An equipment stand and its locker, 35 kg together, stand on two of these parts, which bridge a vehicle's deck hatches from side to side; rough ground can put three times that weight, about 1,030 N, on the middle of one. Taking the middle of the deck as datum, each part rests at 385 mm to either side on a steel foot 44 mm square, where an M10 bolt passes down through it inside a crush sleeve of 19.05 mm outside diameter. The deck's frame tubes stand 431 mm to either side, hatch screws end 2 mm below the tops of the feet, and 200 are needed a year.

The bar is a simple beam, 770 mm between bolts. With 1,030 N in the middle the moment is 1,030 x 0.77 / 4 = 198 N m. A 50.8 x 25.4 mm tube with 2 mm walls, laid flat, then sees about 85 MPa, well within S235. Flat, it is wider than the feet and gives the stand's plates a broad face to weld to, and its level underside stays clear of the hatch screws.

I saw it to 816 mm, so it covers both feet and ends 23 mm short of the frame tubes.

A bolt would crush the thin tube. At each end I therefore drill 11 mm through both walls and open only the upper one to 19.5 mm. The sleeve drops in from above, stands on the lower wall, and carries the bolt's force past the tube. Sawing and drilling are all the work there is.

The part in CadQuery (millimetres):

```python
"""Cross bar. X runs along it from one sawn end, so the middle of the deck lies at X = 408; Z points up from the middle of the tube's height."""

import cadquery as cq

TUBE_WALL, TUBE_CORNER = 2, 4
CLEAR = {3: 3.4, 4: 4.5, 6: 6.6, 8: 9, 10: 11, 12: 13, 16: 16.5, 20: 21, 22: 22.5}
BAR_BOLT_Y = 385
BAR_W, BAR_H, BAR_LENGTH = 50.8, 25.4, 816
SLEEVE_HOLE = 19.5

bar = (
    cq.Workplane("XY")
    .box(BAR_LENGTH, BAR_W, BAR_H, centered=(False, True, True))
    .edges("|X")
    .fillet(TUBE_CORNER)
    .faces("<X or >X")
    .shell(-TUBE_WALL)
)

bar = (
    bar.copyWorkplane(cq.Workplane("XY", origin=(BAR_LENGTH / 2, 0, BAR_H / 2)))
    .pushPoints([(BAR_BOLT_Y, 0), (-BAR_BOLT_Y, 0)])
    .cboreHole(CLEAR[10], SLEEVE_HOLE, 2 * TUBE_WALL)
)

result = bar
```
